- The driven end of a tubular knife shaft: it joins the tube to its bearing and to the crank that winds the knife back.
- Datum: the inner face of a 12 mm end lever with a 30.2 mm bore, which is welded on here. Plus points outward.
- The tube, 60 × 3 mm, ends at −4 mm and is welded on.
- A spherical plain bearing of 20 mm bore has its inner ring from 30.5 to 46.5 mm.
- The crank, 15 mm thick with a 20 mm bore, sits from 84.5 to 99.5 mm. A 6 mm cross pin at 92 mm holds it. Seen from outside, the pin lies 62° clockwise from the way the end lever's seat for the knife bar faces.
- A link pushes the crank with 800 N in a plane at 104.5 mm; the torque is about 22 N m.
- After welding, bearing and lever must still run true.
- 20 a year.

Everything here is round and welded, so I turn the journal from S355, which welds well.

A 53.8 mm spigot, 16 mm long, locates it in the tube, and a 60 mm rim, 4 mm thick, takes the seam. The lever's seat is 30 mm in diameter and 17 long, so 5 mm stand out beyond the lever for its weld. A step, ground to 24.95 mm, ends at 30 mm and forms the bearing's shoulder, with 0.5 mm of end play.

From there a single diameter, ground to 19.98 mm, runs to 99.5 mm, so bearing and crank slide on from outside. The link bends it most at the bearing: 800 × 66 mm = 53 N m, or 67 MPa, which S355 carries easily.

Welding pulls the shaft out of line, so the journal is ground between centres afterwards. Turned to their finished sizes, the two diameters would leave nothing to grind, so the program draws them as they go to the welder: 25.95 and 20.98 mm, with 0.5 mm a side to come off. The outer end has a 60° centre, 4 mm wide and 3.5 mm deep. One 6 mm wide would be 5.2 mm deep and run into the pin hole, which begins 4.5 mm from the end. That hole is drilled last, after grinding; the program shows it for its place.

The grinder holds the welded shaft at both ends, so I ask the designer of the journal at the tube's other end for the same centre, and for the same 0.5 mm a side on the diameters that are ground there.

The part in CadQuery (millimetres):

```python
"""Crank journal."""

import math
import cadquery as cq


def polar(radius, angle):
    return cq.Vector(radius * math.cos(math.radians(angle)), radius * math.sin(math.radians(angle)), 0)


def across(y):
    """The same depth, measured from the far frame."""
    return WIDTH - y


WIDTH = 1780  # over the frames' outer faces
END_FLOAT = 0.5
RUNNING = 0.05  # a journal's play
WELD_PLAY = 0.2
LEAD_IN = 0.5
INNER_Y = 49.5  # faces of the inner bosses
COCK_BOSS_Y = -5
ROLLER_RIM = 4
ROLLER_SPIGOT = 16
LEVER_T = 12
CROSS_PIN = 6
KNIFE_TUBE_D, KNIFE_WALL = 60, 3  # a shot of 15 J whips the tube 5 mm, with 110 MPa, and tilts its ends half a degree
KNIFE_BEARING = (20, 35, 12)
KNIFE_FIT, CAM_SEAT_D, LEVER_SEAT_D, LEVER_SEAT_L = 0.02, 25, 30, 17
KNIFE_TRUING = 0.5  # stock a side on the diameters that are ground after welding
CENTRE_D = 4  # width of the 60-degree centre, which stays clear of the pin hole
KNIFE_ARM_YS = (74, 618, across(618), across(74))
KNIFE_CRANK_T = 15
THRUST_T, CRANK_PIN_ANGLE = 2, 62
CRANK_Y = across(COCK_BOSS_Y) + THRUST_T + END_FLOAT
CRANK_FACE_Y = CRANK_Y + LEVER_T


def cross_hole(d, z, angle, length):
    plane = cq.Plane(origin=(0, 0, z), xDir=(0, 0, 1), normal=polar(1, angle))
    return cq.Workplane(plane).circle(d / 2).extrude(length / 2, both=True)


def turned(points):
    """A turned piece, from (diameter, z)."""
    return (
        cq.Workplane("XZ")
        .polyline([(d / 2, z) for d, z in points])
        .close()
        .revolve(360, (0, 0), (0, 1))
    )


def chamfered(d, z0, z1, size=LEAD_IN):
    """A diameter from z0 to z1, where it ends in a chamfer."""
    return [(d, z0), (d, z1 - math.copysign(size, z1 - z0)), (d - 2 * size, z1)]


KNIFE_CRANK_MIDDLE, KNIFE_SHOULDER_Y = CRANK_FACE_Y - KNIFE_CRANK_T / 2, KNIFE_ARM_YS[0] + LEVER_T / 2
KNIFE_TUBE = (KNIFE_TUBE_D, KNIFE_TUBE_D - 2 * KNIFE_WALL, WIDTH - 2 * (KNIFE_SHOULDER_Y + ROLLER_RIM))
CRANK_JOURNAL = (across(CRANK_FACE_Y), INNER_Y + END_FLOAT, across(KNIFE_CRANK_MIDDLE), -CRANK_PIN_ANGLE, KNIFE_BEARING[0])


def knife_journal_ends(end_y, shoulder_y):
    """The end with its stock for grinding, the lever's seat with the rim, and the spigot, each from its face; z = 0 is behind the lever and points outward.
    The chamfers are deeper by the stock, so that grinding leaves them their size."""
    end, shoulder = KNIFE_SHOULDER_Y - end_y, KNIFE_SHOULDER_Y - shoulder_y
    return (chamfered(KNIFE_BEARING[0] - KNIFE_FIT + 2 * KNIFE_TRUING, shoulder, end, 1 + KNIFE_TRUING)[::-1]
            + chamfered(CAM_SEAT_D - RUNNING + 2 * KNIFE_TRUING, LEVER_SEAT_L, shoulder, LEAD_IN + KNIFE_TRUING)[::-1],
            chamfered(LEVER_SEAT_D, 0, LEVER_SEAT_L)[::-1] + [(KNIFE_TUBE_D, 0), (KNIFE_TUBE_D, -ROLLER_RIM)],
            chamfered(KNIFE_TUBE[1] - WELD_PLAY, -ROLLER_RIM, -ROLLER_RIM - ROLLER_SPIGOT, 1)[::-1])


def knife_journal(end_y, shoulder_y, pin_y, pin_angle, d):
    """As turned for welding. The pin hole shows its place; it is drilled after grinding."""
    outer, seat, inner = knife_journal_ends(end_y, shoulder_y)
    face = outer[0][1]
    centre = [(0, face - CENTRE_D / 2 / math.tan(math.radians(30))), (CENTRE_D, face)]
    journal = turned([*centre, *outer, *seat, *inner[::-1], (0, inner[0][1])])
    return journal.cut(cross_hole(CROSS_PIN, KNIFE_SHOULDER_Y - pin_y, pin_angle, d + 2 * KNIFE_TRUING))


result = knife_journal(*CRANK_JOURNAL)
```
